- Job: hold two downward-looking reflective sensors that steer a small robot car along 19 mm black tape on a white floor.
- Datum: axis of the single M3 post it hangs from, on the car's centre line; x rearward.
- The post, 4.7 mm across flats, sets the board's underside 19.7 mm above the floor.
- A four-pin plug row comes down from the deck at x 6.2 mm, pins across the car at 2.54 mm pitch.
- Each sensor is 6.4 mm long, 4.9 mm wide and 6.5 mm high, with four pins on 2.8 × 2.54 mm. It must read from about 13 mm.
- Two trimmers and a comparator also need room.
- Free space: x −12 to 20 mm, 50 mm wide.
- Load: its own parts and the push of the plug. Indoor use.
- 6,000 a year.

The sensors must see white on both sides of a centred tape and notice quickly when it drifts. I put them 14.3 mm either side of the centre line, so each centre lies 4.8 mm outside the tape's edge. Hanging under the board, their faces are 13.2 mm above the floor; reading from there is to be tested.

The board is 1.6 mm FR4, etched and routed to 20 × 36 mm. That leaves about 1.3 mm of laminate outside the sensor bodies, and the area behind them for trimmers and comparator.

One 3.2 mm hole takes the post's screw. The plug row, 6.2 mm behind it, stops the board from turning, so a second post is not needed. Pin holes are 1 mm.

The part in build123d (millimetres):

```python
"""Line board. x = 0 is the car's front axle, so the brief's datum, the post's axis, is at x = -76.7; z = 0 is the board's underside."""

from collections import namedtuple
from build123d import *

LEFT, RIGHT = -1, 1
SIDES = (LEFT, RIGHT)
BOARD = 1.6
M3_HOLE = 3.2
ROUTER_R = 0.6
LINE_POST_AT = (-76.7, 0)
LINE_X, LINE_WIDE = (-80.5, -60.5), 36
PITCH = 2.54
PIN_HOLE = 1


def row(count, pitch=PITCH):
    return [((k - (count - 1) / 2) * pitch, 0) for k in range(count)]


def grid(across, along):
    return [(a * across / 2, b * along / 2) for a in SIDES for b in SIDES]


class Seat(namedtuple("Seat", "x y turn pins drill", defaults=[PIN_HOLE])):
    """Where a soldered piece stands on its board, its pins and the size of their holes."""

    @property
    def place(self):
        return Location((self.x, self.y, BOARD), self.turn)

    @property
    def holes(self):
        return [tuple((self.place * Pos(*pin)).position)[:2] for pin in self.pins]


SENSOR_PINS = grid(2.8, PITCH)
LINK_X = -70.5
LINE_SEATS = {"link": Seat(LINK_X, 0, 90, row(4)), "left": Seat(-76, -14.3, 0, SENSOR_PINS), "right": Seat(-76, 14.3, 0, SENSOR_PINS)}


def drill_pins(seats):
    """Drills the board that is being built for the pieces on those seats."""
    for seat in seats.values():
        with BuildSketch() as holes:
            with Locations(*seat.holes):
                Circle(seat.drill / 2)
        extrude(holes.sketch, amount=BOARD, mode=Mode.SUBTRACT)


with BuildPart() as board:
    with BuildSketch():
        with Locations((sum(LINE_X) / 2, 0)):
            RectangleRounded(LINE_X[1] - LINE_X[0], LINE_WIDE, ROUTER_R)
    extrude(amount=BOARD)
    with Locations(LINE_POST_AT):
        Hole(M3_HOLE / 2)
    drill_pins(LINE_SEATS)

result = board.part
```
